- Turns a camera head, and must slip before a knock on the head harms the drive: at about 0.6 N m. Normal peak is 0.5 N m.
- Datum: the gear's underside is z 0.
- Motor pinion: 17 teeth, module 0.5, 20°, 3 mm face from z 0 to 3; its centre is 17.8 mm away.
- Spindle, stainless: 13.97 mm diameter, with a flange of 23 mm diameter whose underside is at z 2.4.
- Three nested disc springs, 23.7 mm outside, press upward on z 0 with 240 N in total.
- Round well: 29 mm diameter, floor at z -0.3, with a pit for the springs, 24.4 mm in diameter and down to z -2.3; bearing above at z 4.
- Greased, inside a sealed hull.
- 20 a year.

The gear is its own clutch plate. It turns freely on the spindle by a 14 mm bore, and the springs pinch it against the flange. With greased friction of about 0.15, the flange acting at 9.4 mm and the springs' inner edge at 7.2 mm, on the spindle's retaining ring, give 240 x 0.15 x (0.0094 + 0.0072) = 0.60 N m. The friction is still to be tested.

The centre distance asks for 54 teeth. Slipping limits the tooth force to 0.6 / 0.0135 = 44 N, so brass is strong enough. It slides well on stainless steel, and is turned from bar and hobbed without hardening.

The teeth need the full 3 mm face, but the flange sits at 2.4. A recess of 23.6 mm diameter and 0.6 mm depth lets the rim stand up round the flange. About 1 mm of metal remains under the tooth roots. The bore's upper edge is chamfered 0.3 mm to clear the corner under the flange.

The part in CadQuery (millimetres):

```python
"""Pan gear."""

import math
import cadquery as cq

HEAD_MODULE = 0.5
BACKLASH = 0.05
PAN_TEETH = 54
HEAD_FACE = 3
DECK_TOP = 54
PAN_GEAR_Z = 50
CLUTCH_D = 14


def polar(r, angle):
    return r * math.cos(math.radians(angle)), r * math.sin(math.radians(angle))


def toothed(module, teeth):
    """Involute spur teeth, 20 degrees, with one tooth on +x."""
    pitch_r = module * teeth / 2
    base, tip, root = pitch_r * math.cos(math.radians(20)), pitch_r + module, pitch_r - 1.25 * module
    involute = lambda r: math.tan(math.acos(base / r)) - math.acos(base / r)
    half = lambda r: math.degrees((math.pi * module / 2 - BACKLASH) / (2 * pitch_r) + involute(pitch_r) - involute(r))
    step = 360 / teeth
    outline = cq.Workplane("XY").moveTo(*polar(root, -half(root)))
    for k in range(teeth):
        a = k * step
        outline = (
            outline
            .threePointArc(polar(pitch_r, a - half(pitch_r)), polar(tip, a - half(tip)))
            .threePointArc(polar(tip, a), polar(tip, a + half(tip)))
            .threePointArc(polar(pitch_r, a + half(pitch_r)), polar(root, a + half(root)))
            .threePointArc(polar(root, a + step / 2), polar(root, a + step - half(root)))
        )
    return outline.close()


EDGE = 0.3
SPINDLE_FLANGE_R = 11.5
SPINDLE_FLANGE_Z = DECK_TOP - 1.6
PAN_WEB = SPINDLE_FLANGE_Z - PAN_GEAR_Z
BORE_R = CLUTCH_D / 2

# the springs press it against the spindle's flange
result = (
    toothed(HEAD_MODULE, PAN_TEETH)
    .extrude(HEAD_FACE)
    .faces(">Z")
    .workplane(origin=(0, 0, 0))
    .cboreHole(CLUTCH_D, 2 * (SPINDLE_FLANGE_R + 0.3), HEAD_FACE - PAN_WEB)
    .edges(cq.selectors.BoxSelector(
        (-BORE_R - EDGE, -BORE_R - EDGE, PAN_WEB - EDGE),
        (BORE_R + EDGE, BORE_R + EDGE, PAN_WEB + EDGE),
        boundingbox=True,
    ))
    .chamfer(EDGE)
)
```
